- Covers the outer toe of a right prosthetic foot: guards the plates' edges and a carbon band, and grips the floor.
- Datum: floor, x forward from below the ankle axis, y = 0 on the foot's middle, outer side negative.
- Toe, in plan: y = −3.5 to −28.2 up to x = 136, then tapering to y = −11.2 at its tip, x = 179; tip corners of 4 mm radius.
- Toe, from the side: top 10.5 mm up at x = 140 and 11.3 at 160; underside 1.1 at x = 130, 3.1 at 150 and about 8 at the tip.
- Band round the toe: x = 135 to 141, standing 0.8 mm proud above and below; across, it lies in notches in the toe's edges and reaches from y = −3.1 to −26.6.
- Room: y = −1 to −32, x = 125 to 190, not below the floor, at most 18 mm up.
- Glued on from the front. Scuffing, water, −20 to 60 °C.
- 1,500 a year.

A closed sock of rubber has to slide on over a tapering toe, so I mould it in NBR in a two-part mould, with a slide that forms the pocket. Cut sheet would leave a seam at the tip, where the toe scuffs.

The cap is about 51 mm long, with its mouth at x = 130, so it covers the band and everything ahead of it. The side walls are 1.2 mm, which brings the inner face to y = −2.3 and keeps it off the other toe. Underneath, the skin comes down to the floor at about x = 134, so rubber touches first.

The pocket follows the plates and has a step for the band. Over the band the upper skin still has 0.8 to 0.9 mm and the lower one 0.7 to 0.9, enough for the rubber to flow. Apart from the mouth's lip, which tapers to about 0.6 mm, the thinnest spot is under the band's rear edge, where the cap meets the floor and scuffs. The floor leaves no room for more rubber there, so the cap has to be checked for wear at each service and renewed before the band shows. Outer edges are rounded by 1.8 mm, and the mouth tapers off over 3 mm so that a sock doesn't catch on it.

CAD program (build123d, mm):

```python
"""Outer toe cap, drawn along its own axis.

The origin lies in the mouth, at x = 130, y = 0 and 5.9 mm over the floor; from there the cap's x rises by 5 degrees toward the tip.
"""

import functools
from math import atan2, cos, degrees, hypot, radians, sin, tan
from build123d import *

PIVOT_Z = 48.5
SLOPE = 9  # of the keel under the base
BASE_DROP = 13.6
KEEL_T = 9.5
KEEL_REAR = -22
KEEL_CHAMFER = (2.5, 4.5)
KEEL_FLAT_TOP = 42.5
KEEL_FLAT_UNDER = 85
KEEL_TOP = [(63, 22.2), (78, 18.2), (93, 15.2), (108, 12.9), (123, 11.2), (140, 10.5), (160, 11.3), (182, 13.2)]
KEEL_UNDER = [(110, 7.8), (124, 6.5)]
LAND_START, BOND_ANGLE = (138, 6.6), 5.5  # the plates meet under the toe caps, on a land that is waxed and takes no glue
BOND_X, BOND_LINE, BOND_RAMP = 150, 0.1, 1  # the glue lies in a recess of the sole plate, from here to the tips
HEEL_X = -37
HEEL_TOP = [(HEEL_X, 3.8), (-24, 3.5), (-10, 5.4), (8, 11), (24, 14.5), (40, 15.6)]
SOLE_TOP = [(95, 8.3), (110, 6.3), (124, 5.5)]
SOLE_UNDER = [(HEEL_X, 0.4), (-25, 0.05), (-10, 1.7), (8, 6.2), (24, 9.2), (39, 10), (56, 8.8), (71, 6.1), (86, 3), (101, 1.1),
              (116, 0.4), (130, 1.1), (150, 3.1), (182, 8.8)]
ARCH = (62, 78)  # where the sole plate bears on the pad
TOE_SLOT_W = 7
BALL_HALF = 28.2
TOE_BREAK_X = 136
TOE_X = 179
TOE_R = 4
OUTER_TOE_Y, BIG_TOE_Y, SANDAL_X, SANDAL_R = -11.2, (11.3, 21.5), 151.5, 5.5
PAD_T = 1.5
WRAP_X = 135
WRAP_W = 6
WRAP_T = 0.8
WRAP_Y = (3.9, 25.8)
WRAP_R = 2
CAP_X, CAP_MID_Z, CAP_TILT, CAP_WALL, CAP_EDGE = 130, 5.9, 5, 1.2, 1.8
CAP_MOUTH, CAP_RAMP = 0.6, 3
CAP_TOP = [(128, 12.4), (142, 12.2), (160, 12.8), (184, 15.2)]
CAP_UNDER = [(128, 0), (134, 0), (146, 0.8), (164, 3.4), (184, 7.4)]


def polar(radius, angle, centre=(0, 0)):
    return centre[0] + radius * cos(radians(angle)), centre[1] + radius * sin(radians(angle))


def turned_by(point, angle):
    return polar(hypot(*point), degrees(atan2(point[1], point[0])) + angle)


def on_keel(x, z):
    """A point over the floor, in the keel's directions from the pivot."""
    return turned_by((x, z - PIVOT_Z), SLOPE)


KEEL_UNDER_W = -BASE_DROP - KEEL_T
FOOT = Pos(0, 0, PIVOT_Z) * Rot(0, SLOPE, 0)
TOE = Pos(CAP_X, 0, CAP_MID_Z) * Rot(0, -CAP_TILT, 0)


def rounded_outline(corners, plane=Plane.XY):
    """A polygon (x, y, radius) with its corners rounded."""
    with BuildSketch(plane) as sketch:
        with BuildLine():
            Polyline(*[c[:2] for c in corners], close=True)
        make_face()
        for x, y, radius in corners:
            if radius:
                fillet(sketch.vertices().sort_by_distance((x, y, 0))[0], radius)
    return sketch.sketch


def on_bond(x, under=0.0):
    """A point on the flat underside of the keel's toes, or so far under it."""
    return x, LAND_START[1] + (x - LAND_START[0]) * tan(radians(BOND_ANGLE)) - under


BOND_END = TOE_X + 3


def keel_side():
    """The keel from the side, in its own directions: flat under the base, then thinning to the toes."""
    top = [(KEEL_FLAT_TOP, -BASE_DROP), *(on_keel(*p) for p in KEEL_TOP)]
    under = [(KEEL_FLAT_UNDER, KEEL_UNDER_W), *(on_keel(*p) for p in (*KEEL_UNDER, LAND_START))]
    with BuildSketch(Plane.XZ) as sketch:
        with BuildLine():
            Spline(*top, tangents=((1, 0), polar(1, SLOPE + CAP_TILT)))
            Polyline(top[-1], on_keel(*on_bond(BOND_END)), under[-1])
            Spline(*under, tangents=((1, 0), polar(1, SLOPE + BOND_ANGLE)))
            Polyline(under[0], (KEEL_REAR + KEEL_CHAMFER[0], KEEL_UNDER_W), (KEEL_REAR - KEEL_CHAMFER[0], KEEL_UNDER_W + 2 * KEEL_CHAMFER[1]),
                     (KEEL_REAR - KEEL_CHAMFER[0], -BASE_DROP), top[0])
        make_face()
    return sketch.sketch


def sole_side():
    arch = [(x, PIVOT_Z + (KEEL_UNDER_W - PAD_T) / cos(radians(SLOPE)) - x * tan(radians(SLOPE))) for x in ARCH]
    bond = [LAND_START, on_bond(BOND_X), on_bond(BOND_X + BOND_RAMP, BOND_LINE), on_bond(BOND_END, BOND_LINE)]
    with BuildSketch(Plane.XZ) as sketch:
        with BuildLine():
            Spline(*HEEL_TOP, arch[0], tangents=(polar(1, -4), polar(1, -SLOPE)))
            Line(*arch)
            Spline(arch[1], *SOLE_TOP, bond[0], tangents=(polar(1, -SLOPE), polar(1, BOND_ANGLE)))
            Polyline(*bond, SOLE_UNDER[-1])
            Spline(*SOLE_UNDER)
            Line(SOLE_UNDER[0], HEEL_TOP[0])
        make_face()
    return sketch.sketch


def toe_corners(side, grow=0.0):
    """The corners of a toe from its outer edge round to the slot: side 1 has the sandal gap."""
    edge, slot, tip = side * (BALL_HALF + grow), side * (TOE_SLOT_W / 2 - grow), TOE_X + 1.3 * grow
    if side < 0:
        return [(TOE_BREAK_X, edge, 25), (tip, OUTER_TOE_Y - 0.7 * grow, TOE_R + grow), (tip, slot, TOE_R + grow)]
    inner, outer = BIG_TOE_Y[0] - grow, BIG_TOE_Y[1] + grow
    return [(TOE_BREAK_X, edge, 25), (tip, outer, TOE_R + grow), (tip, inner, TOE_R + grow),
            (SANDAL_X + grow, inner, SANDAL_R - grow), (SANDAL_X + grow, slot, 2 + grow)]


def on_toe(x, z):
    return turned_by((x - CAP_X, z - CAP_MID_Z), -CAP_TILT)


def plates_side(grow=0.0):
    """Both plates from the side, between the keel's top and the sole's underside."""
    top = Pos(0, 0, grow) * (FOOT * keel_side()).edges().filter_by(GeomType.BSPLINE).sort_by(SortBy.LENGTH)[-1]
    under = Pos(0, 0, -grow) * sole_side().edges().sort_by(SortBy.LENGTH)[-1]
    ends = [sorted((e @ 0, e @ 1), key=lambda p: p.X) for e in (top, under)]
    return TOE.inverse() * Face(Wire([top, under, *(Edge.make_line(a, b) for a, b in zip(*ends))]))


@functools.cache
def toe_plates(side):
    """The room that both plates take at one toe."""
    back = CAP_X - 7
    corners = toe_corners(side)
    plan = [(back, corners[0][1], 0), *corners, (back, corners[-1][1], 0)]
    with BuildPart() as room:
        extrude(TOE.inverse() * rounded_outline(plan), amount=20, both=True)
        extrude(plates_side(), amount=BALL_HALF + 1, both=True, mode=Mode.INTERSECT)
    return room.part


@functools.cache
def wrap_body(side, grow):
    """The seat of a wrap, grown all round by so much."""
    inner, outer = WRAP_Y
    with BuildPart() as band:
        extrude(plates_side(grow), amount=BALL_HALF + 1, both=True)
        with Locations((WRAP_X - CAP_X, side * (inner + outer) / 2, 0)):
            Box(WRAP_W, outer - inner + 2 * grow, 30, align=(Align.MIN, Align.CENTER, Align.CENTER), mode=Mode.INTERSECT)
        skins = band.faces().filter_by(GeomType.EXTRUSION)
        fillet([e for e in skins.edges() if e.bounding_box().size.X > 0.1], WRAP_R + grow)
    return band.part


@functools.cache
def toe_pocket(side):
    """The cap's glue fills what the wrap leaves of its seat."""
    with BuildPart() as pocket:
        add(toe_plates(side))
        add(wrap_body(side, WRAP_T))
    return pocket.part


@functools.cache
def toe_body(side):
    corners = [(x - CAP_X + 0.2, y, r) for x, y, r in toe_corners(side, CAP_WALL)]
    top, under = [[on_toe(*p) for p in points] for points in (CAP_TOP, CAP_UNDER)]
    with BuildPart() as cap:
        with BuildSketch(Plane.XZ):
            with BuildLine():
                Spline(*top)
                Line(top[-1], under[-1])
                Spline(*under)
                Line(under[0], top[0])
            make_face()
        extrude(amount=BALL_HALF + 3, both=True)
        extrude(rounded_outline([(0, corners[0][1], 0), *corners, (0, corners[-1][1], 0)]), amount=15, both=True, mode=Mode.INTERSECT)
        skins = cap.faces().filter_by(GeomType.EXTRUSION)
        fillet([e for e in skins.edges() if e.center().X > 0.1], CAP_EDGE)
        mouth = cap.faces().sort_by(Axis.X)[0]
        chamfer(mouth.edges(), CAP_MOUTH, CAP_RAMP, reference=mouth)
    return cap.part


side = -1

with BuildPart() as cap:
    add(toe_body(side))
    add(toe_pocket(side), mode=Mode.SUBTRACT)

result = cap.part
```
